Two level jaws, 40 mm apart, guide a trolley's upright 24 mm tow pin into a robot's coupler. This is the upper one. The origin is the middle of the coupler's pitch axis, with y forward.

The pin rests at (0, -175), and may arrive from behind up to 50 mm off centre. The lower jaw holds it sideways; here it leans 9 degrees either way. M6 screws from below clamp both jaws to blocks at (±30, -17), (±30, 20), (±33.5, -131.5), (±33.5, -215.5), (±104, -313) and (±104, -298). A latch handle's 10 mm stem passes up through the jaw at y = -92 and travels from x = 62 to 112. Fingers must reach a plunger's knob at (62, -53). A finger guard hangs below on three screws, at (62, -223), (118, -223) and (28, -81), and two cables pass through, at (-12, -70) and (-112, -100). The coupler pitches 25 degrees either way between an arm's cheeks, which stand 120 mm apart and end 27 mm behind the axis. Half of a 1.5 kN pull goes through this jaw. Outdoors, 60 a year.

The jaw is a flat plate full of outline, so I laser it from S235 and zinc it. Strength doesn't set the thickness: the neck is 93 mm wide at its narrowest, and 750 N over 93 × 5 mm is under 2 MPa. The threads do. At 5 mm, M6 has five turns, so the long screws need no nuts on top.

The notch is 42 mm wide. A 9 degree lean moves the pin about 8 mm over the 50 mm from the lower jaw's underside to this jaw's top, and 12 + 8 stays inside 21. Behind it the funnel opens at 24 degrees to 148 mm, which takes a pin up to 62 mm off centre.

Between the arm's cheeks the neck is 110 mm wide, which leaves 5 mm a side. The left shoulder starts at y = -46. Pitched 25 degrees, its top edge, 25 mm above the axis, comes forward to 46 cos 25° - 25 sin 25° = 31 mm behind the axis, 4 mm clear of the cheeks' ends.

On the right the neck is cut back to x = 38 between y = -40 and -75, which leaves room for fingers at the knob. The handle's slot is 65 × 11 mm, the stem's 50 mm of travel with some to spare. Two 12 mm holes take cable grommets, and three 4.5 mm holes the guard's screws.

CAD program (build123d, mm):

```python
"""Upper jaw. Z = 0 is its underside, 20 mm above the pitch axis."""

from build123d import *

Z = Vector(0, 0, 1)
ADD, CUT = Mode.ADD, Mode.SUBTRACT
SIDES = (-1, 1)  # left, right; the robot drives along +Y
CLEAR = {3: 3.4, 4: 4.5, 5: 5.5, 6: 6.6, 8: 9, 10: 11}  # clearance holes, ISO 273


def grid(a, b, centre=(0, 0)):
    """The corners of a rectangle, a and b from its centre."""
    return [(centre[0] + i * a, centre[1] + j * b) for i in SIDES for j in SIDES]


def both(points):
    """Points on the right side, and their mirror images before them."""
    return [(side * x, y) for side in SIDES for x, y in points]


JAW_T = 5
JAW_HALF = 128
JAW_SHOULDER = (-46, -75)
JAW_END = -345
FUNNEL_W = 53
THROAT_END = -226
JAW_NECK, KNOB_ROOM = 55, (38, -40)
TOW_PIN_Y = -175
TOW_PIN_D = 24
NOTCH_RELIEF = 10
UPPER_NOTCH_W = 42
PITCH_BLOCK_Y, PITCH_BLOCK_HOLES = (-25, 35), both([(30, -17), (30, 20)])
BOLT_D = 20
STROKE = 50
BAR_PITCH = 47
BOLT_X = (-35, 72)
BOLT_Y = TOW_PIN_Y - (TOW_PIN_D + BOLT_D) / 2
GUIDE_FACE = 17
GUIDE_SIZE = (33, 100)
GUIDE_PITCH = 84
GUIDE_X, GUIDE_Y = GUIDE_FACE + GUIDE_SIZE[0] / 2, BOLT_Y + BAR_PITCH / 2
GUIDE_HOLES = grid(GUIDE_X, GUIDE_PITCH / 2, (0, GUIDE_Y))
POST_AT = (104, -340)
POST_SCREW_Y = (27, 42)
POST_HOLES = both([(POST_AT[0], POST_AT[1] + y) for y in POST_SCREW_Y])
JAW_HOLES = PITCH_BLOCK_HOLES + GUIDE_HOLES + POST_HOLES
ACTUATOR_Y = -107
ACTUATOR_LEAD = (-12, -70)
YOKE_T = 20
YOKE_Y = (BOLT_Y - 16, ACTUATOR_Y + 25)
YOKE_X = BOLT_X[1] - YOKE_T / 2
LATCH_HANDLE_Y = -92
GUARD_SLOT = 11
YOKE_SLOT, YOKE_SLOT_X = (STROKE + GUARD_SLOT + 4, GUARD_SLOT), YOKE_X + STROKE / 2
GUARD_HOLES = [(62, YOKE_Y[0] - 10), (118, YOKE_Y[0] - 10), (28, YOKE_Y[1] + 1)]
PROXIMITY_LEAD = (-112, -100)
JAW_WAY_D = 12


def rods(starts, along, d, length, mode=ADD):
    """Cylinders that run from each start along a direction."""
    with Locations([Plane(Vector(start), z_dir=along) for start in starts]):
        Cylinder(d / 2, length, align=(Align.CENTER, Align.CENTER, Align.MIN), mode=mode)


def holes(points, d, z, depth):
    """Holes from height z, upward, or downward if the depth is negative."""
    rods([(*p, z) for p in points], Z if depth > 0 else -Z, d, abs(depth), CUT)


def outline(points, radius=0, plane=Plane.XY):
    """A polygon with round corners; a third number gives a corner its own radius."""
    area = sum(a[0] * b[1] - a[1] * b[0] for a, b in zip(points, points[1:] + points[:1]))
    points = points if area > 0 else points[::-1]
    with BuildSketch(plane) as sketch:
        Polygon(*[p[:2] for p in points], align=None)
        for p in points:
            if r := (p[2] if len(p) > 2 else radius):
                fillet(sketch.vertices().sort_by_distance((p[0], p[1], 0))[0], r)
    return sketch.sketch


def mirrored(half):
    """The right half of an outline, closed by its mirror image."""
    return half + [(-p[0], *p[1:]) for p in half[::-1]]


def slot(length, width, plane, angle=0):
    with BuildSketch(plane) as sketch:
        SlotOverall(length, width, rotation=angle)
    return sketch.sketch


def jaw(nose, notch_w):
    """A funnel leads the trolley's pin into the notch. On the right, neck and shoulder leave room for fingers at the plunger's knob."""
    notch, end, (left, right), (room_x, room_y) = notch_w / 2, TOW_PIN_Y + NOTCH_RELIEF, JAW_SHOULDER, KNOB_ROOM
    neck = [(JAW_NECK, PITCH_BLOCK_Y[0]), (room_x, room_y), (room_x, right), (JAW_HALF, right)]
    tips = mirrored([(JAW_HALF, JAW_END, 8), (notch + FUNNEL_W, JAW_END, 10), (notch, THROAT_END, 20), (notch, end, 0)])
    extrude(outline([*nose, *neck, *tips, (-JAW_HALF, right, 10), (28 - JAW_HALF, left, 10), (-JAW_NECK, left), *[(-p[0], *p[1:]) for p in nose[::-1]]], 5), JAW_T)
    holes([(0, end)], notch_w, 0, JAW_T)


with BuildPart() as part:
    jaw([(JAW_NECK, PITCH_BLOCK_Y[1])], UPPER_NOTCH_W)
    extrude(slot(*YOKE_SLOT, Plane((YOKE_SLOT_X, LATCH_HANDLE_Y, 0))), JAW_T, mode=CUT)
    holes(JAW_HOLES, 6, 0, JAW_T)
    holes(GUARD_HOLES, CLEAR[4], 0, JAW_T)
    holes([ACTUATOR_LEAD, PROXIMITY_LEAD], JAW_WAY_D, 0, JAW_T)

result = part.part
```
